We need the driven wheel of a shaker spindle, which also evens out the speed. A 50 mm pitch pulley on a 2000 rpm motor drives it by a V-belt of section Z, and the spindle should turn about 4.5 times slower. Heights are from the top of the mounting plate.

The belt's middle runs at −30 mm. The shaft seat is 20 mm, ends at −29.5 and has a 6 mm key standing 2.5 mm proud. Your wheel pushes up against a bearing's inner ring, 32 mm across, at −12 mm. An M8 socket screw with a 24 mm washer pulls it there from below. The bearing housing round that ring reaches down to −16 mm, with a 40 mm bore. A cover lies at −45 mm, and the bay's walls are 190 mm from the axis. Dry, enclosed. 600 a year.

A ratio of 4.5 from a 50 mm pulley gives 224 mm pitch diameter, a standard size. The wheel should be heavy at the rim, so I make it a solid disc in cast iron, 229 mm outside and 18 mm thick. It weighs about 5 kg. It is turned all over, so groove and bore run true to each other, and blackened.

The groove has the 38° angle for this diameter. A 32 mm hub rises from the disc into the housing's 40 mm bore and bears on the inner ring alone. The disc itself stays 5 mm below the housing.

The screw and washer sit in a recess 34 mm wide and 9 mm deep, which keeps the head only 1 mm below the wheel and 5 mm off the cover. The recess floor is at −30 mm, 0.5 mm beyond the shaft's end, so the screw clamps the wheel. The keyway is 2.8 mm deep for the 2.5 mm of key.

CAD program (CadQuery, mm):

```python
"""Flywheel."""

import math
import cadquery as cq

BEARING_ZS = (-12, 13)
FLYWHEEL_D = 224
PULLEY_D = 50
BELT_Z = -30
BELT_W = 10
BELT_TOP = 2.5
VEE_DEPTH = 9.5
VEE_ANGLES = {PULLEY_D: 34, FLYWHEEL_D: 38}  # to ISO 4183
SEAT_D = 20
KEY_W = 6
KEYWAY_TO = 12.8


def vee(pitch_d):
    """The groove for a V-belt of section Z, as (radius, height) from below."""
    r = pitch_d / 2 + BELT_TOP
    low = BELT_W / 2 - VEE_DEPTH * math.tan(math.radians(VEE_ANGLES[pitch_d] / 2))
    return [(r, BELT_Z - BELT_W / 2), (r - VEE_DEPTH, BELT_Z - low), (r - VEE_DEPTH, BELT_Z + low), (r, BELT_Z + BELT_W / 2)]


# rim
wheel = (
    cq.Workplane("XY", origin=(0, 0, -39))
    .circle(FLYWHEEL_D / 2 + BELT_TOP)
    .extrude(-21 + 39)
    .edges("%CIRCLE")
    .chamfer(1)
)

# hub and seat
wheel = (
    wheel.faces(">Z").workplane()
    .circle(16)
    .extrude(BEARING_ZS[0] + 21)
    .faces(">Z").workplane()
    .hole(SEAT_D)
    .faces(">Z").edges()
    .chamfer(0.5)
)

# recess in the underside
wheel = (
    wheel.faces("<Z").workplane()
    .hole(2 * 17, BELT_Z + 39)
    .faces("<Z").edges(cq.selectors.RadiusNthSelector(0))
    .chamfer(0.5)
)

# belt groove
groove = cq.Workplane("XZ").polyline(vee(FLYWHEEL_D)).close().revolve(360, (0, 0), (0, 1))

keyway = cq.Workplane("XY", origin=(0, 0, BELT_Z)).box(KEYWAY_TO, KEY_W, -BELT_Z, centered=(False, True, False))

result = wheel.cut(groove).cut(keyway)
```
